Four 5V belts at 17.5 mm pitch drive a boring spindle through this pulley. The outside diameter is 356 mm, which sets the speed of 200 rpm. Torque is 400 N m, and the belts pull the pulley sideways with up to 4,000 N.

It mounts on a bought QD bush, size E. From the front face of the bush's flange, forward: the cone starts at 97.38 mm diameter and narrows by 1 mm in 16 over 48 mm. Three M12 bolts on a 127 mm circle come through the flange and draw the pulley up the cone, so a gap must remain at the flange. The belts' middle lies 7 mm forward of that face. A turning cover stands 70 mm forward.

Sixty a year; a simple pattern is affordable, a die is not. The pulley works under a guard, in shop air.

At this size and number, a sand casting in grey iron puts metal only at the rim and hub. The grooves are then turned from the solid rim, because belts need true flanks: 40 degrees, 15.2 mm wide and 15 mm deep. At least 9 mm of rim is left under them.

The rim is 76.2 mm wide. Six spokes, 46 x 22 mm, join it to a 164 mm hub. Torque puts 2,250 N on the rim, or 375 N a spoke. At the spoke's root that gives 375 x 83 / 7,760 = 4 N/mm², so casting, not strength, sets their thickness. The parting runs through the middle of the spokes, and rim, hub and windows draft 3 degrees from it.

The hub is 42 mm long and stops 4 mm short of the bush's flange, which leaves the draw-up gap. Its three M12 threads are 28 mm deep. After turning, the pulley is balanced and painted.

The part in CadQuery (millimetres):

```python
"""Pulley."""

from math import asin, cos, pi, radians, sin, tan
import cadquery as cq

CORE = {3: 2.5, 4: 3.3, 6: 5, 8: 6.8, 10: 8.5, 12: 10.2, 16: 14}
HUB_TAP = (12, 28, 34)
PULLEY_D, PULLEY_W, RIM_ID, RIM_AHEAD, CAST_DRAFT = 356, 76.2, 308, 24, 3
GROOVES, GROOVE_PITCH, GROOVE_W, GROOVE_DEPTH, GROOVE_ANGLE = 4, 17.5, 15.2, 15, 40
SPOKES, SPOKE_W, SPOKE_T, SPOKE_R, WINDOW_ID, WINDOW_OD, WINDOW_R = 6, 46, 22, 7, 190, 280, 8
HUB_D, HUB_AHEAD, HUB_L, HUB_GAP, WEB_FILLET = 164, 25, 42, 4, 3
BUSH_CONE = 97.38
BUSH_TAPER = 1 / 16
BUSH_CIRCLE = 127


def tap(spots, thread, depth, drilled):
    """A blind tapped hole at the given spots: the thread, and the core drill below it."""
    threads = spots.circle(thread / 2).extrude(depth)
    return threads.union(spots.circle(CORE[thread] / 2).extrude(drilled))


RIM_BEHIND, HUB_BEHIND = RIM_AHEAD - PULLEY_W, HUB_AHEAD - HUB_L
HUB_CONE = BUSH_CONE - HUB_GAP * BUSH_TAPER
HUB_BORE = [(HUB_CONE / 2, HUB_BEHIND), ((HUB_CONE - HUB_L * BUSH_TAPER) / 2, HUB_AHEAD)]


def pulley_rim():
    """The turned outside with its V grooves, from rear to front."""
    outside, floor = PULLEY_D / 2, PULLEY_D / 2 - GROOVE_DEPTH
    root = GROOVE_W / 2 - GROOVE_DEPTH * tan(radians(GROOVE_ANGLE / 2))
    points = [(outside - 0.5, RIM_BEHIND), (outside, RIM_BEHIND + 0.5)]
    for k in range(GROOVES):
        z = RIM_AHEAD - PULLEY_W / 2 + (k - (GROOVES - 1) / 2) * GROOVE_PITCH
        points += [(outside, z - GROOVE_W / 2), (floor, z - root), (floor, z + root), (outside, z + GROOVE_W / 2)]
    return points + [(outside, RIM_AHEAD - 0.5), (outside - 0.5, RIM_AHEAD)]


def window_outline(z):
    """The rounded opening between two spokes at height z, centred on +x; the draft widens it away from z = 0."""
    draft = abs(z) * tan(radians(CAST_DRAFT))
    spoke = pi / SPOKES

    def corner(r, turn):
        """Start, middle and end of the corner arc centred at radius r, from the spoke to the ring."""
        angle = spoke - asin((SPOKE_W / 2 + WINDOW_R) / r)
        first, last = spoke + pi / 2, angle + turn
        size = WINDOW_R + draft
        return [
            (r * cos(angle) + size * cos(a), r * sin(angle) + size * sin(a))
            for a in (first, (first + last) / 2, last)
        ]

    outer = corner(WINDOW_OD / 2 - WINDOW_R, 0)
    inner = corner(WINDOW_ID / 2 + WINDOW_R, pi)
    outer_low, inner_low = [[(x, -y) for x, y in points] for points in (outer, inner)]
    return (
        cq.Workplane("XY", origin=(0, 0, z))
        .moveTo(*outer_low[0])
        .threePointArc(outer_low[1], outer_low[2])
        .threePointArc((WINDOW_OD / 2 + draft, 0), outer[2])
        .threePointArc(outer[1], outer[0])
        .lineTo(*inner[0])
        .threePointArc(inner[1], inner[2])
        .threePointArc((WINDOW_ID / 2 - draft, 0), inner_low[2])
        .threePointArc(inner_low[1], inner_low[0])
        .close()
        .val()
    )


def pulley_wheel(rim, bore):
    """Hub, spokes and rim between the given outside and bore; z = 0 is the parting, in the middle of the spokes."""
    lean, web = tan(radians(CAST_DRAFT)), SPOKE_T / 2
    root = RIM_ID / 2 - (-RIM_BEHIND - web) * lean

    def side(rim_z, s, hub_z):
        return [
            (root + (abs(rim_z) - web) * lean, rim_z),
            (root, s * web),
            (HUB_D / 2, s * web),
            (HUB_D / 2 - (abs(hub_z) - web) * lean, hub_z),
        ]

    def on_web(edge):
        return abs(abs(edge.Center().z) - web) < 0.01

    points = [*rim, *side(rim[-1][1], 1, bore[-1][1]), *bore[::-1], *side(rim[0][1], -1, bore[0][1])[::-1]]
    wheel = (
        cq.Workplane("XZ")
        .polyline(points)
        .close()
        .revolve(360, (0, 0, 0), (0, 1, 0))
        .edges("%CIRCLE")
        .filter(on_web)
        .fillet(WEB_FILLET)
    )
    window = cq.Workplane(obj=cq.Solid.makeLoft([window_outline(z) for z in (-web, 0, web)], True))
    for k in range(SPOKES):
        wheel = wheel.cut(window.rotate((0, 0, 0), (0, 0, 1), k * 360 / SPOKES))
    # the window edges; the full circles around hub and rim have their centres on the axis
    return wheel.edges().filter(lambda e: on_web(e) and e.Center().Length > HUB_D / 2).fillet(SPOKE_R)


wheel = pulley_wheel(pulley_rim(), HUB_BORE)
bush_bolts = cq.Workplane("XY", origin=(0, 0, HUB_BEHIND)).polarArray(BUSH_CIRCLE / 2, 60, 360, 3)

result = wheel.cut(tap(bush_bolts, *HUB_TAP))
```
